Electricians move a switch lever on a cabinet front with this handle, a few times a year, sometimes with gloves.

- It is 84 mm long, covers the last 70 mm of a flat steel arm and butts against a 24 mm wide shoulder there.
- The arm's tang is 6 mm thick, 16.5 mm wide and 70 mm long. At 30, 40 and 50 mm from the shoulder it has barbs, 18.1 mm across, that slope toward the tip.
- It goes on by hand at the bench and must not pull off or rattle.
- At rest the tang's centreline is 36.7 mm from the panel at the shoulder and leans away from it by 10°. Fingers need 20 mm behind the handle, and nothing may stand out more than 70 mm.
- The hand pushes with up to 250 N; the steel takes the bending.
- 4,000 a year.

The handle has to slide over barbs and then hold on to them, so it is injection-moulded in TPE, which stretches and closes again. Its slot is 5.4 x 15.9 mm, 0.6 mm tighter than the tang each way, which stops rattling. The barbs are 2.2 mm wider than the slot and bite into its sides.

Outside, it swells from 21 mm at the mouth to 28 mm, 56 mm along, and narrows to 15 mm at the tip. The swelling keeps a hand from slipping off. It is also where the mould parts, so both halves release without slides.

At rest there are 26 mm for fingers behind the mouth, and the widest ring stands 60 mm out from the panel.

The inside is cored to within 7 mm of the tip, because a solid 28 mm lump would cool slowly and sink. Two ribs, 2.5 mm wide, cross the hollow and bear on the tang's flat faces. The first 8 mm of the bore are 17 mm wide, so the tang finds its way in.

The model, in OpenSCAD:

```openscad
// Grip.

$fn = 96;
eps = 0.01;

BORE_DRAFT = 0.6;
ARM_T = 6;
TANG_W = 16.5;
TANG_L = 70;
TANG_TIGHT = 0.6;
GRIP_L = 84;
GRIP_NECK = 21;
GRIP_D = 28;
GRIP_TIP = 15;
GRIP_NOSE = 28;
GRIP_EDGE = 1.5;
// bore: diameter and depth of the mouth, diameter of the core, solid left at the tip
GRIP_MOUTH = 17;
GRIP_MOUTH_L = 8;
GRIP_CORE = 14.5;
GRIP_FLOOR = 7;
GRIP_RIB = 2.5;  // a rib bears on each face of the tang

function lean(length) = length * tan(BORE_DRAFT);

module body() {
    slope = atan((GRIP_D - GRIP_TIP) / 2 / GRIP_NOSE);
    edge_x = GRIP_TIP / 2 - GRIP_EDGE * tan((90 - slope) / 2);
    steps = 24;

    rotate_extrude()
        polygon(concat(
            [[0, 0], [GRIP_NECK / 2, 0], [GRIP_D / 2, GRIP_L - GRIP_NOSE]],
            [for (i = [0 : steps])
                let (a = slope + (90 - slope) * i / steps)
                [edge_x + GRIP_EDGE * cos(a), GRIP_L - GRIP_EDGE + GRIP_EDGE * sin(a)]],
            [[0, GRIP_L]]
        ));
}

module bore(d, depth) {
    translate([0, 0, -eps])
        cylinder(h = depth + eps, r1 = d / 2 + lean(eps), r2 = d / 2 - lean(depth));
}

module box(x, y, z) {
    translate([-x / 2, -y / 2, 0])
        cube([x, y, z]);
}

difference() {
    union() {
        difference() {
            body();
            bore(GRIP_MOUTH, GRIP_MOUTH_L);
            bore(GRIP_CORE, GRIP_L - GRIP_FLOOR);
        }
        translate([0, 0, GRIP_MOUTH_L])
            box(GRIP_CORE, GRIP_RIB, GRIP_L - GRIP_FLOOR - GRIP_MOUTH_L + eps);
    }
    translate([0, 0, -eps])
        box(ARM_T - TANG_TIGHT, TANG_W - TANG_TIGHT, TANG_L + 1 + eps);
}
```
